Below the nose of a robotic mower's floating shell, a guard must meet low kerbs before the castor does. The shell's lower edge is 52 mm above the ground and follows an arc of 94 mm radius; from the arc's centre, neighbouring guards take over 90 mm to each side and 27 mm ahead. The shell has pilot holes for 2.9 mm tapping screws at a radius of 86.5 mm, 55 degrees to each side of straight ahead. Behind the guard, the castor sweeps a radius of 62 mm about a point 14 mm ahead of the centre, and the shell moves 6 mm each way against it. Leave at least 20 mm of ground clearance. The worst blow is 600 N from ahead; ten pieces a year, for wet grass.

Straight ahead, the castor's sweep ends 76 mm from the arc's centre. A wall of 6 mm has its inner face at 88 mm, which leaves 12 mm, and 6 mm when the shell is pushed fully back. That is room for a thick wall, and this piece needs one, since it meets the kerbs.

The skirt is an arc 25 mm high, from the shell's edge down to 27 mm above the ground. It is printed in PETG, upside down on the flat face that meets the shell, with nearly solid walls.

Two round lugs of 11 mm take the screws. Deep counterbores leave 5 mm under each head, so a short screw reaches the shell. If the screws alone take the 600 N, each holds 300 N from ahead and about 360 N sideways, since the blow spreads the arc. Together that is 470 N, which presses on the lug with 470 / (2.9 x 5) = 32 N/mm². The screws lie 71 mm to each side of the wall's middle and 41 mm behind it, so the wall bends there with about 300 x 71 - 360 x 41 = 6540 N mm, or 6540 / (25 x 6² / 6) = 44 N/mm². Printed PETG breaks at about 50, which leaves hardly any reserve. If the wall cracks, it can grow inward to 8 mm, which still leaves the castor 4 mm. How the arc itself bears that blow is to be tested. The ends are mitred, with a narrow gap to the neighbours.

CAD program (build123d, mm):

```python
"""Nose skirt. The arc's centre lies at y = -416, straight ahead is -y, and the ground is z = 0."""

import math
from build123d import *

LOW = (Align.CENTER, Align.CENTER, Align.MIN)
UP = (0, 0, 1)
DOWN = (0, 0, -1)
COVER_WALL = 3
PLAY = 0.3
CLEAR = {2.2: 2.6, 2.9: 3.4, 3: 3.4, 4: 4.5, 4.2: 4.5, 5: 5.5, 6: 6.6, 8: 9}
SHELL_REAR = -135
SHELL_GAP = 10
SHELL_FOOT = 52
SKIRT_FOOT = 27
CROWN_Z = 201
NOSE_Y = -490
CHEEK_INNER = (91, -443)
CHEEK_OUTER = (150, -408)
FLANK_REAR_X = 196
NOSE_LOBE_Y, NOSE_LOBE = -416, [(94, 63), (82, 98), (70, 107)]  # radius and height
CUTTER_X, CUTTER_Y, SIDE_LOBE = 66, -250, [(140, 89), (127, 94), (100, 95)]
SKIRT_LUG = 5
SKIRT_LUG_IN = 7.5
SKIRT_LUG_R = 5.5
NOSE_SKIRT_WALL = 6
SKIRT_SEAMS = [((90, -443), 52), ((159, -354.7), 61)]  # mitres in the corners beside the lobes: place and heading
ARCH_FRONT = SHELL_REAR + SHELL_GAP


def on(point, normal=UP):
    """A place whose z axis leaves a face along its normal."""
    return Plane(point, z_dir=normal).location


def polar(radius, angle, x=0, y=0):
    return x + radius * math.cos(math.radians(angle)), y + radius * math.sin(math.radians(angle))


def sunk(places, depth):
    return [place * Pos(0, 0, -depth) for place in places]


def side_x(y):
    """The side of the shell at its foot."""
    return CHEEK_OUTER[0] + (FLANK_REAR_X - CHEEK_OUTER[0]) * (y - CHEEK_OUTER[1]) / (SHELL_REAR - CHEEK_OUTER[1])


NOSE_LUGS = [polar(NOSE_LOBE[0][0] - SKIRT_LUG_IN, -35, 0, NOSE_LOBE_Y)]


def block(x, y, z, mode=Mode.ADD):
    """A box between three pairs of limits."""
    with Locations(tuple((a + b) / 2 for a, b in (x, y, z))):
        Box(*(abs(b - a) for a, b in (x, y, z)), mode=mode)


def skirt_outline(inset):
    with BuildSketch() as outline:
        corners = [CHEEK_INNER, CHEEK_OUTER, (side_x(ARCH_FRONT), ARCH_FRONT)]
        Polygon(*corners, *[(-x, y) for x, y in reversed(corners)], align=None)
        offset(amount=-inset, kind=Kind.INTERSECTION)
        with Locations((0, NOSE_LOBE_Y)):
            Circle(NOSE_LOBE[0][0] - inset)
        with Locations((CUTTER_X, CUTTER_Y)):
            Circle(SIDE_LOBE[0][0] - inset)
    return outline.sketch


def skirt_seam(k, shift):
    place, heading = SKIRT_SEAMS[k]
    return Plane(place, z_dir=polar(1, heading)).offset(shift)


def skirt_segment(y, lugs, behind=None, before=None, wall=COVER_WALL, lug_r=SKIRT_LUG_R):
    """A length of the left skirt between seams, with the lugs that are screwed up into the shell."""
    height = SHELL_FOOT - SKIRT_FOOT
    with BuildPart() as segment:
        with BuildSketch(Plane.XY.offset(SKIRT_FOOT)):
            add(skirt_outline(0))
            add(skirt_outline(wall), mode=Mode.SUBTRACT)
        extrude(amount=height)
        block((0, 2 * FLANK_REAR_X), y, (0, CROWN_Z), Mode.INTERSECT)
        if behind is not None:
            split(bisect_by=skirt_seam(behind, PLAY / 2))
        if before is not None:
            split(bisect_by=skirt_seam(before, -PLAY / 2), keep=Keep.BOTTOM)
        ends = [skirt_seam(k, 0) for k in (behind, before) if k is not None]
        fillet(segment.edges().filter_by(Axis.Z).filter_by(lambda e: any(abs(end.to_local_coords(e.center()).Z) < PLAY for end in ends)), 0.5)
        seats = [on((*lug, SHELL_FOOT), DOWN) for lug in lugs]
        with Locations(*seats):
            Cylinder(lug_r, height, align=LOW)
        with Locations(*sunk(seats, -height)):
            CounterBoreHole(CLEAR[2.9] / 2, 3.2, height - SKIRT_LUG)
    return segment.part


with BuildPart() as skirt:
    add(skirt_segment((NOSE_Y - 30, NOSE_LOBE_Y), NOSE_LUGS, before=0, wall=NOSE_SKIRT_WALL))
    mirror(about=Plane.YZ)

result = skirt.part
```
